- Holds four copper busbars, 60 x 6 and lying flat, against short-circuit forces. 1,600 a year, indoors, 400 V.
- Datum: y from the frame's front, z from the bars' undersides.
- The bars' middles are at y = 150, 230, 310 (phases) and 390 (neutral). They are slid in lengthwise after this part is in place.
- It stands on a steel sheet at z = -35.5, which has screw holes at y = 114 and 416. These screws must not carry fault forces.
- Supports are 400 apart. At 105 kA peak, a phase bar pushes sideways with 0.2 x 105² x 400/80 = 11 kN. The neutral sees 60 % of the current, so 4 kN.
- Copper links cross above, with undersides at z = 21. Another insulator begins at y = 429.

Neighbouring bars push in opposite directions. A closed frame round all four lets these forces cancel inside it and spares the screws. The frame is then in tension: if the beam above the windows took all of it, 11,000/(9.55 x 20) = 58 MPa, and bending adds to that. Moulding compound tears at about 40. Glass-epoxy laminate bears some 260, so the part is sawn from 20 mm strip and its windows are routed. The full fault remains to be tested.

Each window is 60.4 x 6.4, enough to slide a bar through. Its ends are rounded reliefs 13.5 high, which avoid sharp corners yet leave a flat for the bar's whole edge.

The top, at z = 19.5, stays 1.5 under the links. The rear end stops at y = 428, which leaves 7.8 behind the neutral: 4,000 x 13.5/8/(20 x 7.8²/6) = 33 MPa. Two blind M5 holes in the sole end nearly 12 below the windows, so no screw comes near a bar.

CAD program (CadQuery, mm):

```python
"""Bar comb. Stands on the top barrier and closes round all four main bars, so that their fault forces cancel within it: 100 MPa in the reliefs, of the 260 that the laminate bears."""

import cadquery as cq

STACK_TOP = 1937.5
BARRIER_Z = STACK_TOP + 5
M5 = 5
DRILL_POINT = 0.3  # length of the cone, in diameters
SLIP = 0.2
BAR_WIDE = 60
BAR_THICK = 6
MAIN_Z = 1978
MAIN_Y = (150, 230, 310, 390)
BAR_COMB_SPAN = (102, 428)
BAR_COMB_HIGH = 55
BAR_COMB_THICK = 20
BAR_COMB_SCREWS, BAR_COMB_TAP, BAR_COMB_CORE = (114, 416), 17, (4.2, 19)
BAR_SLOT, BAR_RELIEF = BAR_THICK + 2 * SLIP, 13.5
SIDES = (-1, 1)


def blind_hole(diameter, depth, mouth):
    """A drilled hole with its cone."""
    radius = diameter / 2
    return (
        cq.Workplane("XZ", origin=mouth)
        .polyline([(0, 0), (radius, 0), (radius, depth), (0, depth + DRILL_POINT * diameter)])
        .close()
        .revolve(360, (0, 0), (0, 1))
    )


def bar_windows(body, middles):
    """A main bar lies on each one's floor. Rounded reliefs at its corners leave the bar's whole edge a flat to bear on."""
    reach = BAR_WIDE / 2 + SLIP - BAR_SLOT / 2
    return (
        body.pushPoints([(y, BAR_SLOT / 2) for y in middles])
        .rect(2 * reach, BAR_SLOT)
        .cutBlind(BAR_COMB_THICK, both=True)
        .pushPoints([(y + side * reach, BAR_SLOT / 2) for y in middles for side in SIDES])
        .slot2D(BAR_RELIEF, BAR_SLOT, 90)
        .cutBlind(BAR_COMB_THICK, both=True)
    )


sole = BARRIER_Z - MAIN_Z
comb = (
    cq.Workplane("YZ")
    .moveTo(sum(BAR_COMB_SPAN) / 2, sole + BAR_COMB_HIGH / 2)
    .rect(BAR_COMB_SPAN[1] - BAR_COMB_SPAN[0], BAR_COMB_HIGH)
    .extrude(BAR_COMB_THICK / 2, both=True)
)
comb = bar_windows(comb, MAIN_Y)
for y in BAR_COMB_SCREWS:
    comb = comb.cut(blind_hole(*BAR_COMB_CORE, (0, y, sole)))
comb = comb.cut(
    cq.Workplane("XY", origin=(0, 0, sole))
    .pushPoints([(0, y) for y in BAR_COMB_SCREWS])
    .circle(M5 / 2)
    .extrude(BAR_COMB_TAP)
)

result = comb
```
